Two upright rods guide the beam that presses packs onto a robot's gripper. Heights are from the beam's underside, which must stay flat for its pads. The beam is a 60 mm high aluminium box with 5 mm walls, and each rod stands in 19.93 mm reamed holes through both walls. With the beam at rest, a polymer-lined bush for a 20 mm shaft reaches from 135 to 261 mm, with an open 30 mm tube above it; the beam travels 10 mm down and 60 mm up from there. It presses with up to 1,500 N, acting 115 mm in front of the rods. Hosed down daily. Yearly need: 2,000.

The rod must stay straight under an off-centre push and slide for years in a wet place. I choose ground, hardened 20 mm shafting with hard chrome: the polymer liner wants a smooth, hard surface, and water must not pit it.

The push gives 1,500 × 0.115 = 173 Nm, or 86 Nm per rod. On a 20 mm section (785 mm³) that is 110 MPa, so a solid rod is enough.

Length follows from the lowest position. The beam then stands 10 mm lower, and the rod must still fill the bush up to 261 mm, so it needs 271 mm. I make it 275 mm. At the top of travel it simply rises into the open tube.

It is 0.07 mm larger than the beam's holes and is pressed through both walls, flush underneath, so it needs no thread or shoulder. Both ends are faced and have a 1 mm chamfer, which leads the rod into beam and bush.

The model, in FreeCAD:

```python
"""Guide rod."""

import FreeCAD as App
import Part
from FreeCAD import Vector

GUIDE_ROD = 20
GUIDE_ROD_LENGTH = 275
EDGE = 1

rod = Part.makeCylinder(GUIDE_ROD / 2, GUIDE_ROD_LENGTH, Vector(0, 0, 0), Vector(0, 0, 1))
rims = [e for e in rod.Edges if isinstance(e.Curve, Part.Circle)]

result = rod.makeChamfer(EDGE, rims)
Part.show(result)
```
